In a bedroom appliance, this piece takes the drive from an upright motor, turns it through 90 degrees and hands it to a spur train. The motor's bevel pinion has 12 teeth, module 0.5, shifted out by 0.3, and gives up to 10.5 mN m and turns at about 6,000 rpm. Take the crossing of the two axes as datum. The piece turns on a 2.5 mm steel pin between bosses at -10.85 and +6.05 mm along the pin, and the bevel mesh lies on the plus side. At -10.6 to -7.3 mm it must drive a 42-tooth spur wheel, module 0.5, shifted in by 0.3, whose axis is 13.5 mm away. The first reduction is 3.5 : 1. Everything runs in grease and must be quiet. 200,000 a year.

A reduction of 3.5 from 12 teeth asks for 42 on the bevel, and the 13.5 mm centre distance asks for a 12-tooth spur pinion. One PA6 moulding carries both, so no joint has to pass the torque.

Nylon is quiet at this speed and strong enough. The spur teeth carry about 12 N, or 12 / (3.3 x 0.5 x 0.3) = 24 MPa at the root.

The bevel teeth are 2.8 mm wide. A hub of about 7.5 mm diameter passes the end of the motor's pinion and carries the spur teeth, which are 3.8 mm long. The bore is 2.6 mm for free running.

Bevel thrust pushes the piece towards the plus side, so a small raised ring there runs on the boss with 0.05 mm of play. The other end has 0.25 mm.

The part in FreeCAD (millimetres):

```python
"""Bevel wheel, with the first spur pinion on its hub. z runs along the pin towards the plus side; the two axes cross at z = 9."""

import math
import FreeCAD as App
import Part
from FreeCAD import Vector

MODULE, SHIFT, THINNING = 0.5, 0.3, 0.05  # pinions are shifted out and wheels in
WHEEL_TEETH, PINION_TEETH = 42, 12
BEVEL_Y = (-1.6, 2.2, 15)
BEVEL_FACE = 2.8
GEAR_PLAY = 0.1
GEAR_PIN_D = 2.5
MOTOR_Y = 9


def cos(a):
    return math.cos(math.radians(a))


def tan(a):
    return math.tan(math.radians(a))


Z = Vector(0, 0, 1)


def turned(outline):
    """A solid of revolution from (radius, height) corners."""
    points = [Vector(r, 0, h) for r, h in outline]
    return Part.Face(Part.makePolygon(points + points[:1])).revolve(Vector(0, 0, 0), Z, 360)


def bore(top, d, depth, lead=0.3):
    """A hole down from the top, with a lead-in chamfer."""
    return turned([(0, top), (d / 2 + lead, top), (d / 2, top - lead), (d / 2, top - depth), (0, top - depth)])


def spline(points):
    curve = Part.BSplineCurve()
    curve.interpolate(points)
    return curve.toShape()


def flank_points(teeth, shift):
    """An involute flank of 20 degrees as (radius, half angle), from root to tip."""
    def involute(a):
        return math.tan(a) - a
    pitch = MODULE * teeth / 2
    base, root, tip = pitch * cos(20), pitch - MODULE * (1.25 - shift), pitch + MODULE * (1 + shift)
    half = (math.pi / 2 + 2 * shift * tan(20) - THINNING / MODULE) / teeth + involute(math.radians(20))
    start = max(base, root)
    radii = [start + (tip - start) * t for t in (0, 0.15, 0.4, 0.7, 1)]
    return [(root, half)] * (root < base) + [(r, half - involute(math.acos(min(base / r, 1)))) for r in radii]


def toothed(side, teeth):
    """A closed outline from one flank with a radial foot, with a tooth on +x."""
    def flank(n, way):
        return [App.Rotation(Z, 360 * n / teeth + way * math.degrees(a)).multVec(Vector(r, 0, 0)) for r, a in side]
    edges = []
    for k in range(teeth):
        up, down, after = flank(k, -1), flank(k, 1), flank(k + 1, -1)
        edges += [Part.makeLine(up[0], up[1]), spline(up[1:]), Part.makeLine(up[-1], down[-1]),
                  spline(down[1:]), Part.makeLine(down[1], down[0]), Part.makeLine(down[0], after[0])]
    return Part.Wire(edges)


def spur(teeth, z):
    face = Part.Face(toothed(flank_points(teeth, SHIFT), teeth))
    return face.translated(Vector(0, 0, z[0])).extrude(Vector(0, 0, z[1] - z[0]))


def bevel_flank(teeth, mate, shift):
    """A flank on the back cone, as (radius, half angle, distance from the apex along the axis)."""
    cone = math.atan2(teeth, mate)
    back = MODULE * teeth / 2 / math.cos(cone)
    return [(r * math.cos(cone), a / math.cos(cone), MODULE * mate / 2 - (r - back) * math.sin(cone)) for r, a in flank_points(teeth / math.cos(cone), shift)]


heel, (front, step, rear) = MODULE * WHEEL_TEETH / 2, BEVEL_Y
side = [(heel * math.tan(a), h * heel / (r * math.cos(a))) for r, a, h in bevel_flank(WHEEL_TEETH, PINION_TEETH, -SHIFT)]
root, toe = side[0][1], 1 - BEVEL_FACE / heel


def section(f):
    a, b = ([Vector(heel * f, way * w * f, MOTOR_Y + h * f) for w, h in side] for way in (1, -1))
    feet = [p + Vector(0, 0, 0.3) for p in (a[0], b[0])]
    return Part.Wire([spline(a), Part.makeLine(a[-1], b[-1]), spline(b), *Part.makePolygon([b[0], feet[1], feet[0], a[0]]).Edges])


tooth = Part.makeLoft([section(toe), section(1)], True, True)
rim, inner = heel + 0.1, heel * toe - 0.1
wheel = turned([(0, step), (3.7, step), (3.82, MOTOR_Y + root * toe + 0.7), (inner - 0.6, MOTOR_Y + root * toe + 0.7), (inner, MOTOR_Y + root * inner / heel + 0.03),
                (rim, MOTOR_Y + root * rim / heel + 0.03), (rim, rear - 0.3), (2.4, rear - 0.3), (2.4, rear), (0, rear)])
teeth = [tooth.rotated(Vector(0, 0, 0), Z, 360 * (k + 0.5) / WHEEL_TEETH) for k in range(WHEEL_TEETH)]
wheel = wheel.multiFuse(teeth + [spur(PINION_TEETH, (front, step))])
wheel = wheel.cut(bore(rear, GEAR_PIN_D + GEAR_PLAY, rear - front))

result = wheel
Part.show(result)
```
